A battery case holds cells in front and 400 V electronics behind. A screen between them must stop the hot jet of a failing cell and its radiant heat, must keep the electronics' radiant heat off the cells, and must hang the rear of the cell stack from the roof: 170 N over the two upper fixings.

Datum: x from the case's middle, z from the ground, y rearward from the standoffs' faces.
- Standoffs, M4, at y 0: x -229.6 with z 42.3, 102.3, 142.3 and 202.3; x 229.6 with z 42.3 and 102.3.
- Roof ribs, M3, faces at y -13.95: x ±226, z 311.
- A heater's connection, 16 mm square at x -207, z 122.3, stands 1.5 mm through the plane; its wires leave to the left.
- A fuse holder's foot takes x over 220.6 from z 121 to 209.
- Behind the plane there is room from z 23 to 307.

Cast neighbours vary by some tenths. 30,000 a year.

A flame jet rules out plastic and thin aluminium, so this is galvanised steel, 1.52 thick. One blank, 474 wide, is pierced, cut and folded three times on a brake.

The wall lies flat on the standoffs. Its lower edge turns back by 8 to stiffen it. At the top it folds forward, and at each end an ear 20 wide goes on to the roof rib and turns up. Each ear takes 85 N over a step of 14. If both ends of the step share the bending, that is 85 x 7 = 595 N mm on a section modulus of 7.7 mm3, or 77 MPa.

The left edge has a notch 42 deep and 26 high for the heater's connection, open to the side for its wires. The right edge has one 21 deep and 96 high, which clears the holder's foot by 4 above and below. Holes of 5 for M4 and 3.9 for M3 take up the castings' spread.

The model, in FreeCAD:

```python
"""Partition. Here y counts from the case's front face, so the standoffs' faces, the brief's y 0, lie at 183.95."""

import FreeCAD as App
import Part
from FreeCAD import Vector


CLEARANCE = {3: 3.4, 4: 4.5, 5: 5.5, 6: 6.6, 8: 9}
HEIGHT = 322
BOTTOM = 4
MIDDLE = BOTTOM + HEIGHT / 2
LOAD_RIB_X = (-262, -226, 226, 262)
LOAD_RIB_END = 170
HANGER_X = LOAD_RIB_X[1:3]
HANGER_Z = 311
CELL_L = 173.9
CELL_T = 71.7
CELL_H = 204.6
CELL_COUNT = 6
CELL_GAP = 2.8
FILM_T = 0.5
CELL_PITCH = CELL_T + CELL_GAP
CELL_X = [(k - (CELL_COUNT - 1) / 2) * CELL_PITCH for k in range(CELL_COUNT)]
CELL_Y, CELL_Z = 94, 20
CELL_MIDDLE = CELL_Z + CELL_H / 2
ROW_END = CELL_X[-1] + CELL_T / 2
PLATE_GRID = (41.5, 40)
PLATE_L = CELL_L + 2 * FILM_T
PLATE_FACE = ROW_END + FILM_T
SCREW_LINE = 7
PLATE_REAR = CELL_Y + PLATE_L / 2
PLATE_X = PLATE_FACE + SCREW_LINE
STANDOFF_Y = PLATE_REAR + 2.5
STANDOFF_Z = [CELL_MIDDLE + k * PLATE_GRID[1] for k in (-2, -0.5, 0.5, 2)]
PARTITION_T, PARTITION_R, PARTITION_Z, PARTITION_LIP, PARTITION_EDGE = 1.52, 2, (28, 301), 8, 7.5
HANGER_W, HANGER_END, HEATER_NOTCH, HOLDER_NOTCH = 20, 5, (42, 26), (21, 96)
PARTITION_SCREWS = [*[(-PLATE_X, STANDOFF_Y, z) for z in STANDOFF_Z], *[(PLATE_X, STANDOFF_Y, z) for z in STANDOFF_Z[:2]]]
HANGER_SCREWS = [(x, LOAD_RIB_END, HANGER_Z) for x in HANGER_X]
BAR_CORNER = 3


def about(middle, size):
    return middle - size / 2, middle + size / 2


def rounded(corners, radii):
    """The edges of an open line through the corners, each inner corner rounded to its radius."""
    edges, start = [], corners[0]
    for before, corner, after, r in zip(corners, corners[1:], corners[2:], radii):
        back = (before - corner).normalize()
        ahead = (after - corner).normalize()
        a, b = corner + back * r, corner + ahead * r
        centre = corner + (back + ahead) * r
        middle = centre - (back + ahead).normalize() * r
        edges += [Part.LineSegment(start, a).toShape(), Part.Arc(a, middle, b).toShape()]
        start = b
    return edges + [Part.LineSegment(start, corners[-1]).toShape()]


def partition():
    """It screens the 400 V parts from a venting cell's jet and the cells from their radiant heat, and hangs the rear of the stack from the roof."""
    y, ear_y, half, (low, high) = STANDOFF_Y + PARTITION_T / 2, LOAD_RIB_END + PARTITION_T / 2, PLATE_X + PARTITION_EDGE, PARTITION_Z
    top, ear_x = HANGER_Z + HANGER_END, half - HANGER_W
    bend = PARTITION_R + PARTITION_T / 2

    def skin(s):
        """One side of the bent sheet, s away from its middle."""
        corners = [(y + PARTITION_LIP, low + s), (y + s, low + s), (y + s, high + s), (ear_y + s, high + s), (ear_y + s, top)]
        return [Vector(-half, *corner) for corner in corners], (bend - s, bend + s, bend - s)

    rear, rear_radii = skin(PARTITION_T / 2)
    front, front_radii = skin(-PARTITION_T / 2)
    edges = rounded(rear, rear_radii)
    edges.append(Part.LineSegment(rear[-1], front[-1]).toShape())
    edges += rounded(front[::-1], front_radii[::-1])
    edges.append(Part.LineSegment(front[0], rear[0]).toShape())
    sheet = Part.Face(Part.Wire(edges)).extrude(Vector(2 * half, 0, 0))

    # the gap between the hanger ears, and a notch in each side
    cuts = [Part.makeBox(2 * ear_x, 20, 30, Vector(-ear_x, y - PARTITION_LIP - 20, high - 10))]
    for x, notch, middle in ((-half, HEATER_NOTCH, CELL_MIDDLE), (half - HOLDER_NOTCH[0], HOLDER_NOTCH, MIDDLE)):
        start, end = about(middle, notch[1])
        cuts.append(Part.makeBox(notch[0], 2 * PARTITION_LIP, end - start, Vector(x, y - PARTITION_LIP, start)))
    sheet = sheet.cut(cuts).removeSplitter()

    # the corners of the outline are the straight edges through the sheet
    corners = [e for e in sheet.Edges if isinstance(e.Curve, Part.Line) and abs(e.Length - PARTITION_T) < 1e-4]
    sheet = sheet.makeFillet(BAR_CORNER, corners)

    holes = [Part.makeCylinder((CLEARANCE[d] + 0.5) / 2, PARTITION_T + 2, Vector(x, seat_y - 1, z), Vector(0, 1, 0))
             for screws, d in ((PARTITION_SCREWS, 4), (HANGER_SCREWS, 3)) for x, seat_y, z in screws]
    return sheet.cut(holes)


result = partition()
Part.show(result)
```
